- Two of these, face to face, grip a drone's arm tube near its end. Two such pairs hold each motor.
- Tube: carbon, 16 mm outside, smooth.
- On each side of the tube, a flat plate lies 11 mm from its axis and presses the halves together.
- Four M2.5 screws per motor pass through both plates, 11 mm to either side of the tube's axis. The pairs are centred 38 mm apart along the tube.
- The plates are 31 mm wide and leave room for 8 mm along the tube at each pair.
- Per motor: 16 N thrust and 0.5 N m torque about the thrust axis.
- The grip must close on the tube in spite of tolerances, without crushing it locally.
- Vibration, rain and sun. 48,000 a year.

With 48,000 a year, one moulded shape has to serve above and below the tube. I make it in PA6-GF30, stiff enough to spread the screws' force round the carbon.

Each half is 10.75 mm high, although the plate lies 11 mm from the tube's axis. Facing halves therefore stand 0.5 mm apart, and the screws squeeze the tube instead of closing the blocks on each other. The seat has the tube's own 8 mm radius.

The block is 6 mm along the tube and 29 mm wide at the plate, narrowing to 27.6 mm at the split. That taper and the drafted screw holes let it leave the mould. About 1.65 mm of wall remains between each hole and the seat at the split.

Two 3 mm blind cores in the plate face thin the thick corners under the seat. The plate covers them.

CAD program (CadQuery, mm):

```python
"""Clamp half. It stands on its motor plate at z = 0; the tube lies along X."""

from math import radians, tan
import cadquery as cq

TUBE_D = 16
M25_HOLE = 2.7
DRAFT = 1
SEAT_DRAFT = 0.6
CLAMP_PITCH = (38, 22)
CLAMP_T, CLAMP_W, CLAMP_WAIST, CLAMP_H = 6, 29, 27.6, 11
CLAMP_R = 1
CLAMP_CORE_Y, CLAMP_CORE_D, CLAMP_CORE_DEPTH = 6.6, 3, 3.3
CLOSING_GAP = 0.5  # between facing clamp halves


def clamp_holes():
    """The two screw holes of a clamp half, with their draft."""
    height = CLAMP_H - CLOSING_GAP / 2
    return (
        cq.Workplane("XY")
        .rarray(1, CLAMP_PITCH[1], 1, 2)
        .circle(M25_HOLE / 2 + height * tan(radians(SEAT_DRAFT)))
        .extrude(height, taper=SEAT_DRAFT)
    )


height, holes = CLAMP_H - CLOSING_GAP / 2, clamp_holes()
foot = cq.Sketch().rect(CLAMP_T, CLAMP_W).vertices().fillet(CLAMP_R)
top = (
    cq.Sketch()
    .rect(CLAMP_T - 2 * height * tan(radians(SEAT_DRAFT)), CLAMP_WAIST)
    .vertices()
    .fillet(CLAMP_R)
)
tube = cq.Workplane("YZ", origin=(0, 0, CLAMP_H)).circle(TUBE_D / 2).extrude(CLAMP_T, both=True)
cores = (
    cq.Workplane("XY")
    .rarray(1, 2 * CLAMP_CORE_Y, 1, 2)
    .circle(CLAMP_CORE_D / 2)
    .extrude(CLAMP_CORE_DEPTH, taper=DRAFT)
)

result = (
    cq.Workplane("XY")
    .placeSketch(foot, top.moved(cq.Location(cq.Vector(0, 0, height))))
    .loft(ruled=True)
    .cut(tube)
    .cut(holes)
    .cut(cores)
)
```
